A massage robot's second head presses with five domed steel knobs, and this body holds them and fits the arm's quick-change plate. The plate has a 62 mm shoulder and a spigot 43.7 mm across and 16 mm long, with two opposite radial M4 threads 10 mm from the shoulder; the knobs are 34 mm across and have pins 8 mm in diameter and 8 mm long, which are glued in. When not in use, the head hangs plate-down in an 84 mm round opening of a tray and must stay upright; it takes 150 N, should be light, is wiped with disinfectant, and there is no money for a mould at 200 a year.

A round body without a mould is lathe work. I turn it from ABS bar, which keeps it near 0.5 kg, and paint it.

The foot is 62 mm across, to match the plate. Above it, an 82 mm collar fits the tray's opening with 1 mm to spare all round, and a 92 mm shoulder rests on the tray, so the head hangs upright. The top widens to 108 mm for the knobs and has rounded edges where it may touch the client.

Five blind holes, 8.2 mm wide and 9 mm deep, lie on a 64 mm circle. This leaves 3.6 mm between neighbouring knobs. They reach 49 mm from the axis, so I round the top edge by only 4 mm, which keeps the top flat out to 50 mm. A softer rounding of 9 mm would end the flat at 45 mm, and each knob would overhang it by 4 mm, above a gap that opens to 0.9 mm and that no wipe can clean. Below, a 44 mm socket takes the spigot, and two counterbored cross holes sink the M4 heads.

The model, in CadQuery:

```python
"""Spare head body. z runs from the plate toward the knobs; its zero lies 19.5 mm below the plate's shoulder, on which the foot stands."""

import math

import cadquery as cq

CLEAR = {2.5: 2.9, 3: 3.4, 4: 4.5, 5: 5.5, 6: 6.6, 8: 9}
TOOL_D = 62
TOOL_PLATE = 19.5
NECK_D = 44
NECK_DEEP = 16
HEAD_SOCKET_D = 84
HEAD_HIGH = 72
HEAD_D = 108
KNOB_CIRCLE = 64


def neck_socket(body):
    """Where a head fits on its tool plate."""
    bore = (
        cq.Workplane("XY", origin=(0, 0, TOOL_PLATE - 1))
        .circle(NECK_D / 2)
        .extrude(NECK_DEEP + 1.5)
    )
    seat = NECK_D / 2 + 4
    axis = cq.Workplane("YZ", origin=(0, 0, TOOL_PLATE + 10))
    screws = axis.circle(CLEAR[4] / 2).extrude(seat + 1, both=True)
    counterbore = axis.workplane(offset=seat).circle(8 / 2).extrude(8)
    return body.cut(bore).cut(screws).cut(counterbore).cut(counterbore.mirror("YZ"))


def knob_holes(z, d=8.2, depth=9, tip=0.18):
    """Blind holes down from z, with drilled tips."""
    hole = (
        cq.Workplane("XZ")
        .polyline([(0, 0), (d / 2, 0), (d / 2, -depth), (0, -depth - tip * d)])
        .close()
        .revolve(360, (0, 0), (0, 1))
        .val()
    )
    return (
        cq.Workplane("XY", origin=(0, 0, z))
        .polarArray(KNOB_CIRCLE / 2, 0, 360, 5)
        .eachpoint(lambda place: hole.moved(place), useLocalCoordinates=True)
    )


z0, z1 = TOOL_PLATE, TOOL_PLATE + HEAD_HIGH
socket_r, head_r = HEAD_SOCKET_D / 2, HEAD_D / 2

# the flare runs into the rim with a radius of 30
flare = math.atan2(head_r - (socket_r + 4), 24)
t = 30 * math.tan(flare / 2)
rim = 4  # the small rounding keeps the top flat under the whole of each knob

body = (
    cq.Workplane("XZ")
    .moveTo(0, z0)
    .lineTo(TOOL_D / 2, z0)
    .lineTo(TOOL_D / 2 + 1, z0 + 15)
    .lineTo(socket_r - 1, z0 + 18)
    .lineTo(socket_r - 1, z0 + 24)
    .lineTo(socket_r + 4, z0 + 24)
    .lineTo(head_r - t * math.sin(flare), z0 + 48 - t * math.cos(flare))
    .tangentArcPoint((head_r, z0 + 48 + t), relative=False)
    .lineTo(head_r, z1 - rim)
    .tangentArcPoint((head_r - rim, z1), relative=False)
    .lineTo(0, z1)
    .close()
    .revolve(360, (0, 0), (0, 1))
)
body = neck_socket(body)
result = body.cut(knob_holes(z1))
```
